An arrester core for 12 kV needs its outdoor skin: it must keep water out for 20 years and make the path along its surface long enough for salty air.

Interfaces, measured up from the foot of the 153 mm core:
- Metal necks, 33 mm across, at both ends. The first and last millimetre stay bare.
- A glass lattice from 7 to 146 mm, 47 mm across, with 30 windows open down to a plastic sleeve 42.4 mm across.

Requirements:
- At least 330 mm along the surface from neck to neck.
- No more than 85 mm across.
- No air left against the core.
- Sun, rain, and -40 to +40 °C.
- It tears open over the windows if an arc burns inside, and throws no hard pieces.
- 20,000 a year.

Liquid silicone stands sun and salt, stays flexible in frost and tears rather than shatters. Injected round the primed core, it fills the windows and bonds to lattice, sleeve and necks, so no air stays against them.

The trunk is 52 mm across, which puts 2.5 mm of rubber over the lattice. Without sheds the surface path would be about 163 mm. Eleven sheds at 11.6 mm pitch, ten of 75 mm and a top one of 69, bring it to about 375 mm.

The mould parts lengthwise, so each shed tapers to a 1.2 mm rim: 6 degrees on top, which also drains rain, and 2 degrees below. Roots have 1.5 mm radii and rims 0.5 mm. The ends are rounded, 7 mm at the foot and 9 mm at the top, and run into 35 mm collars round the necks. The collars stop 1 mm short of each end face, where the mould shuts on bare metal.

CAD program (CadQuery, mm):

```python
"""Housing."""

from math import cos, pi, radians, sqrt, tan
import cadquery as cq

HEIGHT = 153
COLUMN_D = 42
NECK_D = 33
ELECTRODE_H, FLANGE_H = 25, 6
KNURL_Z = 7  # the neck's knurl starts here, and the lattice with it
SLEEVE_T, SLEEVE_Z = 0.2, ELECTRODE_H - FLANGE_H / 2
SLEEVE_D = COLUMN_D + 2 * SLEEVE_T
WRAP_D, WRAP_Z, WRAP_END_R = 47, KNURL_Z, 6.5
TAPES, TAPE_W, TAPE_ANGLE, WINDOW_ROWS, WINDOW_ANGLE = 6, 10, 30, 5, 10
TAPE_PITCH = pi * (WRAP_D + SLEEVE_D) / 2 / TAPES
WINDOW_W = TAPE_PITCH - TAPE_W / cos(radians(TAPE_ANGLE))
WINDOW_H, ROW_PITCH = (across / tan(radians(TAPE_ANGLE)) for across in (WINDOW_W, TAPE_PITCH / 2))
TRUNK_D, DOME_R, FOOT_R = 52, 9, 7
COLLAR_D, COLLAR_H, COLLAR_R, COLLAR_BLEND = 35, 3.5, 0.4, 0.5
BARE_H = 1  # of each neck, for the mould to shut on
FOOT_COLLAR_H = 1.5
SHEDS, SHED_PITCH, FIRST_SHED_Z = 11, 11.6, 17
SHED_D, TOP_SHED_D = 75, 69
RIM_T, RIM_R, ROOT_R, SHED_SLOPE = 1.2, 0.5, 1.5, 6
SHED_DRAFT = 2
SEAM_W, SEAM_H = 0.4, 0.15
GATE_D, GATE_H, GATE_X, GATE_Z = 2, 4, 18, HEIGHT - BARE_H


def corners(wire, radius):
    """The corners of a half section that lie at this radius, from the bottom up."""
    return sorted((v for v in wire.Vertices() if abs(v.X - radius) < 0.01), key=lambda v: v.Z)


def column_body():
    """The necks and the sleeve, where the rubber meets them. Metal hidden under the lattice is drawn as plain neck."""
    necks = cq.Workplane("XY").circle(NECK_D / 2).extrude(HEIGHT)
    sleeve = (
        cq.Workplane("XY", origin=(0, 0, SLEEVE_Z))
        .circle(SLEEVE_D / 2)
        .extrude(HEIGHT - 2 * SLEEVE_Z)
    )
    return necks.union(sleeve)


def make_wrap():
    """The glass lattice with its windows, as thick as its crossings all over."""
    wrap = (
        cq.Workplane("XY", origin=(0, 0, WRAP_Z))
        .circle(WRAP_D / 2)
        .extrude(HEIGHT - 2 * WRAP_Z)
        .edges("%CIRCLE")
        .fillet(WRAP_END_R)
        .cut(column_body())
    )
    for row in range(WINDOW_ROWS):
        z = HEIGHT / 2 + (row - WINDOW_ROWS // 2) * ROW_PITCH
        window = (
            cq.Workplane("XZ", origin=(0, 0, z))
            .polyline([(WINDOW_W / 2, 0), (0, WINDOW_H / 2), (-WINDOW_W / 2, 0), (0, -WINDOW_H / 2)])
            .close()
            .extrude(WRAP_D, both=True)
        )
        for i in range(TAPES // 2):
            angle = WINDOW_ANGLE + (i + row / 2) * 360 / TAPES
            wrap = wrap.cut(window.rotate((0, 0, 0), (0, 0, 1), angle))
    return wrap


def housing_outline():
    """Half section of trunk, domes, collars and sheds; the contact faces stand just proud of it."""
    trunk, collar = TRUNK_D / 2, COLLAR_D / 2
    dome_z = HEIGHT - COLLAR_H - DOME_R
    half = (
        cq.Workplane("XZ")
        .moveTo(0, BARE_H)
        .lineTo(collar, BARE_H)
        .lineTo(collar, FOOT_COLLAR_H)
        .lineTo(trunk - FOOT_R, FOOT_COLLAR_H)
        .tangentArcPoint((FOOT_R, FOOT_R))
    )
    for i in range(SHEDS):
        rim = (SHED_D if i < SHEDS - 1 else TOP_SHED_D) / 2
        under, over = (RIM_T / 2 + (rim - trunk) * tan(radians(a)) for a in (SHED_DRAFT, SHED_SLOPE))
        z = FIRST_SHED_Z + i * SHED_PITCH
        half = (
            half.lineTo(trunk, z - under)
            .lineTo(rim, z - RIM_T / 2)
            .lineTo(rim, z + RIM_T / 2)
            .lineTo(trunk, z + over)
        )
    # The dome runs up to the side of the collar
    dome_end = dome_z + sqrt(DOME_R**2 - (collar - trunk + DOME_R) ** 2)
    half = (
        half.lineTo(trunk, dome_z)
        .tangentArcPoint((collar, dome_end), relative=False)
        .lineTo(collar, HEIGHT - BARE_H)
        .lineTo(0, HEIGHT - BARE_H)
        .close()
        .val()
    )
    half = half.fillet2D(COLLAR_BLEND, [corners(half, collar)[-2]])
    half = half.fillet2D(COLLAR_R, [corners(half, collar)[-1]])
    half = half.fillet2D(RIM_R, corners(half, SHED_D / 2) + corners(half, TOP_SHED_D / 2))
    return half.fillet2D(ROOT_R, corners(half, trunk)[1:-1])


outline = housing_outline()
housing = cq.Workplane("XZ").add(outline).toPending().revolve(360, (0, 0, 0), (0, 1, 0))

# The seam of the mould's halves, and the stub of its gate on the collar
seam = cq.Workplane("XZ").add(outline).toPending().offset2D(SEAM_H).extrude(SEAM_W / 2, both=True)
seam = seam.union(seam.mirror("YZ")).intersect(
    cq.Workplane("XY", origin=(0, 0, FOOT_COLLAR_H)).box(
        2 * SHED_D, 10, HEIGHT - COLLAR_H - FOOT_COLLAR_H, centered=(True, True, False)
    )
)
gate = cq.Workplane("XY", origin=(GATE_X, 0, GATE_Z)).circle(GATE_D / 2).extrude(-GATE_H)

result = housing.union(seam).union(gate).cut(column_body()).cut(make_wrap())
```
